Fingers must not reach the belts of a hand-crank unit on a therapy machine. This is the right half of its cover; the halves meet at mid-plane. Positions are from the crank axis, forward and up, in mm.

- Inside: a floor from -49 to +242, its underside 42 below; 72 mm pulleys at (0, 0) and (79, 0); a 68 mm motor at (156, -2), with a 14 mm belt pulley on its shaft.
- The side wall is trapped between a steel wall 40 mm from mid-plane and a side plate at 42 mm.
- M4 screws pass through at (38, -14) and (160, 4).
- Shafts pass at (0, 0) and (79, 0), with bearing flanges of 26.5 mm.
- On top: a stop button with a 16 mm thread, at -12 forward and 19 mm from mid-plane; a cable grommet for an 8 mm hole, at 149 forward and 18 mm from mid-plane.
- Wiped with disinfectant.
- 300 a year; an injection mould isn't affordable.

Without money for an injection mould, a shell this size is vacuum-formed. ABS forms well and takes wiping. The gap between the steel parts sets its wall at 2 mm, and once clamped there it needs no clips or bosses of its own.

Forming asks for draft and soft corners. The walls lean 3° and the outer edge is rounded to 10 mm. The shell is 311 mm long and 98 mm high, open below and toward the other half, with its front falling at 52° just past the floor's end. A 45° front, ending 13 mm further forward, would leave a gap of 21 mm along the floor and 13 mm at its narrowest, so fingers would get in, and the belt on the motor's pulley is only about 85 mm away; ISO 13857 asks 120 mm behind such a slot. The steeper front leaves 8 mm along the floor and 4.8 mm at its narrowest, and behind a slot of 4 to 6 mm the standard asks only 10 mm. The gap still needs a finger test. The designer of the left half is asked for the same front, so that the two meet. The shell stops 0.2 mm short of mid-plane, so the halves don't force each other apart.

All openings are cut afterwards in a jig. The shaft windows are 28 mm, to clear the bearing flanges. The screw holes are 7 mm for M4, since a formed part varies more than the steel it lies between. Two low steps arch over the crank shaft.

CAD program (OpenSCAD, mm):

```openscad
// Right arm cover. x runs forward, y up and z out from mid-plane; the crank axis is at x 56, y 42, and the floor's underside at y 0.

$fn = 180;
eps = 0.01;

GROMMET_WALL = 2;
SKIN = 2;
FORM_DRAFT = 3;
ARM_CRANK_AT = [56, 42];
ARM_COUNTER_AT = [135, 42];
ARM_IN = 36;
ARM_PLATE_T = 4;
ARM_OUT = ARM_IN + ARM_PLATE_T;
ARM_SKIN_OUT = ARM_OUT + SKIN;
ARM_COVER = [[-2, -30], [-2, 103, 57], [246, 81.5, 40], [332, -30]];  // the front wall passes the floor's end by 4.8, to keep fingers out
ARM_EDGE = 10;
ARCHES = [[43, 3], [24, 6]];  // radius, rise
SIDE_WALL = [[0, 22], [146, 54]];
SIDE_SCREWS = [[94, 28], [216, 46]];
SHAFT_WINDOW = 28;
STOP_U = 44;
STOP_Y = -19;
PANEL_HOLE = 16;
OUTLET_AT = [205, -18];
OUTLET_D = 4;

function bearing_of(a, b) = atan2(b.y - a.y, b.x - a.x);

FORM_TAPER = tan(FORM_DRAFT);
SEAM = 0.2;
SIDE_SCREW_HOLE = 7;
WALL_WAY = bearing_of(SIDE_WALL[0], SIDE_WALL[1]);
COVER_PORTS = [
    [STOP_U, STOP_Y, PANEL_HOLE],
    [OUTLET_AT.x, OUTLET_AT.y, OUTLET_D + 2 * GROMMET_WALL]
];

ARC_STEPS = 48;
EDGE_STEPS = 16;

function polar(r, a) = r * [cos(a), sin(a)];

// Centre of the arc that rounds corner b, on a clockwise path a, b, c.
function arc_centre(a, b, c) =
    let (w1 = bearing_of(a, b), w2 = bearing_of(b, c))
    [b.x, b.y] - polar(b[2] / cos((w1 - w2) / 2), (w1 + w2) / 2 + 90);

function arc_points(a, b, c) =
    let (w1 = bearing_of(a, b), w2 = bearing_of(b, c), centre = arc_centre(a, b, c))
    [for (i = [0:ARC_STEPS]) centre + polar(b[2], w1 + 90 + (w2 - w1) * i / ARC_STEPS)];

module arm_cover_outline() {
    polygon(concat(
        [ARM_COVER[0]],
        arc_points(ARM_COVER[0], ARM_COVER[1], ARM_COVER[2]),
        arc_points(ARM_COVER[1], ARM_COVER[2], ARM_COVER[3]),
        [ARM_COVER[3]]
    ));
}

module arch_outline(r, rise) {
    offset(r = 6) offset(delta = -6)
        difference() {
            translate(ARM_CRANK_AT) circle(r);
            translate(SIDE_WALL[0]) rotate(WALL_WAY)
                translate([-200, 0.5 + rise / 3 - 100]) square([400, 100]);
        }
}

// A drafted block on a convex outline, rounded round its top.
module dish(depth, edge) {
    centre_in = (depth - edge) * FORM_TAPER + edge / cos(FORM_DRAFT);
    hull() {
        linear_extrude(eps) children();
        for (i = [0:EDGE_STEPS]) {
            a = FORM_DRAFT + (90 - FORM_DRAFT) * i / EDGE_STEPS;
            translate([0, 0, depth - edge + edge * sin(a) - eps])
                linear_extrude(eps)
                    offset(delta = edge * cos(a) - centre_in) children();
        }
    }
}

// Half of the arm cover with its two raised arches; z runs out from the seam.
module arm_cover_body(inset) {
    dish(ARM_SKIN_OUT - inset, ARM_EDGE - inset)
        offset(delta = -inset) arm_cover_outline();
    for (arch = ARCHES)
        translate([0, 0, ARM_OUT - 8])
            dish(8 + SKIN + arch[1] - inset, 3 - inset)
                offset(delta = -inset) arch_outline(arch[0], arch[1]);
}

// Places children where the cover's ridge line is at x = u, sunk by the draft at a distance y from mid-plane, and turns z the way that it faces.
module on_arm_cover(u, y) {
    corner = ARM_COVER[1];
    r = corner[2];
    centre = arc_centre(ARM_COVER[0], corner, ARM_COVER[2]);
    top_way = bearing_of(corner, ARM_COVER[2]);
    on_arc = u < centre.x + r * cos(top_way + 90);
    out = on_arc ? acos((u - centre.x) / r) : top_way + 90;
    ridge = on_arc ? centre + polar(r, out)
                   : [u, corner.y + (u - corner.x) * tan(top_way)];
    spot = ridge - polar(abs(y) * FORM_TAPER, out);
    translate([spot.x, spot.y, abs(y)])
        rotate([0, 90 - FORM_DRAFT, out])
            children();
}

difference() {
    intersection() {
        arm_cover_body(0);
        translate([-10, 0, SEAM]) cube([340, 120, 60]);
    }
    arm_cover_body(SKIN);
    for (at = [ARM_CRANK_AT, ARM_COUNTER_AT])
        translate([at.x, at.y, -1]) cylinder(d = SHAFT_WINDOW, h = 60);
    for (at = SIDE_SCREWS)
        translate([at.x, at.y, -1]) cylinder(d = SIDE_SCREW_HOLE, h = 60);
    for (port = COVER_PORTS)
        on_arm_cover(port[0], port[1])
            cylinder(d = port[2], h = 12, center = true);
}
```
